- The moving rope wheel above a patient's harness: a rope passes under it and both ends rise, carrying the person.
- Rope: 4 mm stainless, 7 x 19. It leaves at a slant when the person sways.
- Datum: the axle, an M10 screw, with a ball bearing 6200 (10 x 30 x 9 mm) at mid-width.
- Fork: two cheeks, 22 mm apart inside.
- Below: a round tube whose top lies 35.5 mm under the axle.
- Load: 2,000 N in a fall. The wheel turns to and fro with each step.
- The rope must not leave the wheel, even when slack.
- Three a year.

A slack rope is the danger here, and the tube underneath can guard against it. At 64 mm across, the wheel leaves 35.5 - 32 = 3.5 mm to the tube, less than the rope's 4 mm, so the rope can't slip out at the bottom.

The groove is 6 mm deep, with a root radius of 2.25 mm for the 4 mm rope. Its flanks lean 30° to each side and take the slant when the person sways. The rope bends round 56 mm, 14 times its own size.

The width of 18 mm leaves 2 mm to each cheek. The wheel is turned from S235 bar, with rim, groove and bearing seat in one chucking so that they run true, then zinc plated. The seat is 0.02 mm under the bearing's 30 mm, and a shoulder sets the bearing at mid-width. The press fit holds it without a ring.

The model, in FreeCAD:

```python
"""Sheave."""

import math
import FreeCAD as App
import Part
from FreeCAD import Vector

LEAD_IN = 0.5
PRESS = 0.02  # interference in metal
SHEAVE_SIZE = (64, 18)
GROOVE_R, GROOVE_DEPTH, GROOVE_FLARE = 2.25, 6, 30  # the flanks take the rope's slant
Z = Vector(0, 0, 1)


def sin(degrees):
    return math.sin(math.radians(degrees))


def cos(degrees):
    return math.cos(math.radians(degrees))


def tan(degrees):
    return math.tan(math.radians(degrees))


def outline(points):
    """An open or closed polyline through (radius, z)."""
    return Part.makePolygon([Vector(u, 0, v) for u, v in points])


def turned(wire):
    """Revolves a half section about z."""
    return Part.Face(wire).revolve(Vector(0, 0, 0), Z, 360)


def pulley(d, width):
    """A rope pulley, with a seat for one bearing 6200 at its middle."""
    r, w, seat, c = d / 2, width / 2, (30 - PRESS) / 2, LEAD_IN
    body = turned(outline([(12, -w), (r - c, -w), (r, c - w), (r, w - c), (r - c, w), (seat + c, w), (seat, w - c), (seat, -4.5), (12, -4.5), (12, -w)]))

    bottom = r - GROOVE_DEPTH
    apex = bottom + GROOVE_R - GROOVE_R / sin(GROOVE_FLARE)
    mouth = (r + 1 - apex) * tan(GROOVE_FLARE)
    # where the round bottom meets the flanks
    u = bottom + GROOVE_R - GROOVE_R * sin(GROOVE_FLARE)
    v = GROOVE_R * cos(GROOVE_FLARE)
    flanks = outline([(u, -v), (r + 1, -mouth), (r + 1, mouth), (u, v)])
    arc = Part.Arc(Vector(u, 0, v), Vector(bottom, 0, 0), Vector(u, 0, -v)).toShape()
    groove = turned(Part.Wire(flanks.Edges + [arc]))
    return body.cut(groove)


result = pulley(*SHEAVE_SIZE)
Part.show(result)
```
